We need a pointed nut to hold a drone's propeller down. It sits on a 12.5 mm washer that is keyed and cannot turn. An M5 × 0.8 right-hand stud stands 6.7 mm above that washer.

The propeller lifts up to 11.3 N and turns at up to 10,700 rpm, so the nut must be balanced by its shape. No driving torque reaches it. Field staff tighten and undo it with a plain 2 mm bar and carry no spanners. Nothing stands above it. It works outdoors in dew and dust, and we use 400 a year.

At 10,700 rpm the nut has to be symmetrical about its thread. Turning gives that directly: it is tapped and parted from 6061-T6 bar, then turned to its point, and later anodised against the weather.

The foot is 12.5 mm across, to match the washer. Above a 4 mm straight skirt the side curves in to a 2.4 mm tip, 16.5 mm up. The thread runs 8.4 mm deep, so the 6.7 mm stud leaves 1.7 mm free and the nut always clamps before it bottoms.

The bar goes through a 2.2 mm cross hole 13 mm up. A 2 mm hole, the bar's own size, would leave no clearance, and anodising would narrow it further, so the bar might not go in. The tapping drill's point ends at 11 mm and the cross hole begins at 11.9, so about 0.9 mm of metal stays between them. A drill would wander on the curved side, so a 3.175 mm end mill first cuts a flat spot. There is one on each side, which keeps the balance.

CAD program (build123d, mm):

```python
"""Spinner. The pointed propeller nut; it stands on z = 0."""

import math
from build123d import *

UP = (Align.CENTER, Align.CENTER, Align.MIN)
EDGE = 0.3
STUD_D = 5
SPINNER_D, SPINNER_SKIRT, SPINNER_H, SPINNER_TIP_D, SPINNER_ARC = 12.5, 4, 16.5, 2.4, 32
SPINNER_MOUTH, SPINNER_THREAD, SPINNER_DRILLED, TOMMY_D, TOMMY_Z = 0.6, 8.4, 9.7, 2.2, 13  # the cross hole passes a 2 mm bar, anodised too
TOMMY_SPOT_D, TOMMY_SPOT_SPAN = 3.175, 5  # spot faces of a 1/8 inch end mill start the drill square, and one on each side keeps the balance


def drill_point(d):
    """Height of the cone that a 118 degree drill leaves."""
    return d / 2 / math.tan(math.radians(59))


outside, thread = SPINNER_D / 2, STUD_D / 2
with BuildPart() as spinner:
    with BuildSketch(Plane.XZ):
        with BuildLine():
            Polyline((SPINNER_TIP_D / 2, SPINNER_H), (0, SPINNER_H), (0, SPINNER_DRILLED + drill_point(4.2)), (4.2 / 2, SPINNER_DRILLED), (4.2 / 2, SPINNER_THREAD), (thread, SPINNER_THREAD),
                     (thread, SPINNER_MOUTH), (thread + SPINNER_MOUTH, 0), (outside - EDGE, 0), (outside, EDGE), (outside, SPINNER_SKIRT))
            RadiusArc((outside, SPINNER_SKIRT), (SPINNER_TIP_D / 2, SPINNER_H), -SPINNER_ARC)
        make_face()
    revolve(axis=Axis.Z)
    with Locations((0, 0, TOMMY_Z)):
        Cylinder(TOMMY_D / 2, SPINNER_D, rotation=(0, 90, 0), mode=Mode.SUBTRACT)
        with PolarLocations(TOMMY_SPOT_SPAN / 2, 2):
            Cylinder(TOMMY_SPOT_D / 2, outside, rotation=(0, 90, 0), align=UP, mode=Mode.SUBTRACT)

result = spinner.part
```
